A corrugated plastic conduit, 28.5 mm across, runs along a channel in a robot's swinging arm. At two places something must hold it down.

- At each place two bosses stand beside the conduit, 48 mm between centres and about 18 mm across at the top.
- Each boss has an M5 thread, 10 mm deep.
- The boss tops are 28 mm above the channel's floor, on which the conduit lies.
- The conduit must not creep along the arm as its free loops flex.
- Renters may pull the conduit away from the arm with 200 N, all of it at one place.
- Weld spatter lands here.
- 800 pieces a year.

A flat bar across the two bosses is enough. The tops stand 28 mm above the floor and the conduit is 28.5 mm thick, so a straight strap presses it by 0.5 mm and grips it without any bend in the steel.

The strap is laser-cut from 3 mm S235, then tumbled and painted. It is 18 mm wide, like the bosses, and 62 mm long, with two 5.5 mm holes 48 mm apart.

The 200 N pull bends it most at mid-span: 200 × 48 / 4 = 2,400 N mm on a section of 18 × 3² / 6 = 27 mm³, which is 89 MPa. Steel of 2 mm would reach 200 MPa, too near its yield point of 235 MPa. The corners are rounded to 3 mm, since hands and cables pass them.

CAD program (FreeCAD, mm):

```python
"""Cable strap."""

import FreeCAD as App
import Part
from FreeCAD import Vector

CLEAR = {3: 3.4, 4: 4.5, 5: 5.5, 6: 6.6, 8: 9, 10: 11, 14: 15.5}


def oblong(w, h, thickness, r):
    plate = Part.makeBox(w, h, thickness, Vector(-w / 2, -h / 2, 0))
    upright = [e for e in plate.Edges if e.BoundBox.ZLength > thickness / 2]
    return plate.makeFillet(r, upright)


STRAP_SCREWS = [(0, -24), (0, 24)]
STRAP_THICK = 3

piece = oblong(18, 62, STRAP_THICK, 3)
for u, v in STRAP_SCREWS:
    piece = piece.cut(Part.makeCylinder(CLEAR[5] / 2, STRAP_THICK + 2, Vector(u, v, -1)))

result = piece
Part.show(result)
```
